A spin coater's drain pipe, 18 mm outside and 15 mm inside, needs an end that takes a hose for 19.05 mm (3/4 inch) tube. Measured from the pipe's end, which falls to the rear at 3°, the stub passes an upright stainless plate between 14.5 and 16 mm, through a hole of 19.25 mm, and directly behind it a 2 mm rear panel with a hole of 23 mm; the hose goes on behind that panel, and its tugs must pass into the plate and not into the pipe. Waste photoresist, PGMEA and acetone run through it by gravity at 18 to 25 °C, and 120 machines a year need one each.

The stub adapts a metric pipe to an inch-size hose, so its outside and its bore follow different neighbours. I turn it from 304 bar, which resists the solvents and can be welded to both the pipe and the plate.

The outside is 19.05 mm for the hose. The bore is 15 mm, the same as the pipe's, so no ledge holds back resist that runs down a slope of only 3°. That leaves a wall of (19.05 - 15) / 2 = 2.0 mm.

At 50 mm long, it reaches 32 mm past the rear panel, room for the hose and a clamp. The outside stays plain along its length, so it slides through the plate's hole with up to 0.1 mm all round and is welded there, which keeps the hose's pull off the pipe. A 0.5 mm bevel on the outer end leads the hose on.

The part in build123d (millimetres):

```python
"""Drain stub."""

from build123d import *

UP, DOWN = (Align.CENTER, Align.CENTER, Align.MIN), (Align.CENTER, Align.CENTER, Align.MAX)
EDGE = 0.5
PIPE_WALL = 1.5
DRAIN_D = 18
DRAIN_STUB_D = 19.05
STUB_L = 50


def holes(places, diameter, depth):
    """Holes that run along -z of each place."""
    with Locations(*places):
        Cylinder(diameter / 2, depth, align=DOWN, mode=Mode.SUBTRACT)


diameter = DRAIN_STUB_D
pipe = DRAIN_D

with BuildPart() as stub:
    Cylinder(diameter / 2, STUB_L, align=UP)
    chamfer(stub.edges().group_by(Axis.Z)[-1], EDGE)
    holes([(0, 0, STUB_L)], pipe - 2 * PIPE_WALL, STUB_L)

result = stub.part
```
